- Holds an antenna bracket to a rover's mast; the bracket forms the other half of each clamp.
- Datum: the mast's axis. The mast is a 32 x 1.5 mm aluminium tube.
- Bracket: its two bands are 20 mm high and 50 mm apart. Each ends 0.5 mm short of the mast's middle and has two M5 threads, 24 mm each side of the axis and 10 mm deep.
- The team must be able to slide the bracket up or down the mast.
- Load: about 100 N pulling each clamp off the mast, when a bump swings the 0.7 kg of antenna and radio.
- Sun, rain and dust.
- Two for each rover, one rover a year.

To let the bracket slide, the clamp grips by friction alone, with no hole in the mast. It is a half block, 64 mm wide and 20 mm high like the bracket's bands, with a 32 mm half bore. Its face stops 0.5 mm short of the axis. That leaves 1 mm between the halves, so the screws squeeze the tube before the faces meet.

Over the mast the block is 7.5 mm thick, ample for 100 N shared by two screws. The 5.5 mm holes keep 5 mm of material to the bore. Their heads sink 4 mm into 9.5 mm counterbores, which suits M5 x 30 screws: 20 mm through clamp and gap, and 10 mm into the thread.

Printed PA12 fits a pair a year, and is softer than the thin tube it presses on.

The part in build123d (millimetres):

```python
"""Antenna clamp, drawn lying down: the mast's axis is Y, and the screws go in from +Z."""

from build123d import *

CLEAR = {3: 3.4, 4: 4.5, 5: 5.5, 6: 6.6, 8: 9, 10: 11}  # clearance holes
MAST_D = 32
CLAMP_H = 20
CLAMP_T = 23.5
CLAMP_SCREW = 24
CLAMP_GAP = 0.5
UP, CUT, MIDDLE = (Align.CENTER, Align.CENTER, Align.MIN), Mode.SUBTRACT, [(0, 0)]


def row(xs, y=0):
    return [(x, y) for x in xs]


def outline(points, on=Plane.XY, r=0):
    with BuildSketch(on) as shape:
        Polygon(*points, align=None)
        if r:
            fillet(shape.vertices(), r)
    return shape.sketch


def prism(points, z0, z1, on=Plane.XY, r=0, mode=Mode.ADD):
    extrude(outline(points, on.offset(z0), r), amount=z1 - z0, dir=on.z_dir, mode=mode)


def block(x0, x1, y0, y1, z0, z1, on=Plane.XY, r=0, mode=Mode.ADD):
    prism([(x0, y0), (x1, y0), (x1, y1), (x0, y1)], z0, z1, on, r, mode)


def boss(d, z0, z1, at=MIDDLE, on=Plane.XY, mode=Mode.ADD):
    with Locations(*[on.location * Pos(x, y, min(z0, z1)) for x, y in at]):
        Cylinder(d / 2, abs(z1 - z0), align=UP, mode=mode)


def hole(d, z0, z1, at=MIDDLE, on=Plane.XY):
    boss(d, z0, z1, at, on, CUT)


with BuildPart() as clamp:
    block(-32, 32, CLAMP_GAP, CLAMP_T, -CLAMP_H / 2, CLAMP_H / 2, Plane.XZ, r=2)
    hole(MAST_D, -CLAMP_H, CLAMP_H, on=Plane.XZ)
    hole(CLEAR[5], 0, CLAMP_T, row((-CLAMP_SCREW, CLAMP_SCREW)))
    hole(9.5, CLAMP_T - 4, CLAMP_T, row((-CLAMP_SCREW, CLAMP_SCREW)))

result = clamp.part
```
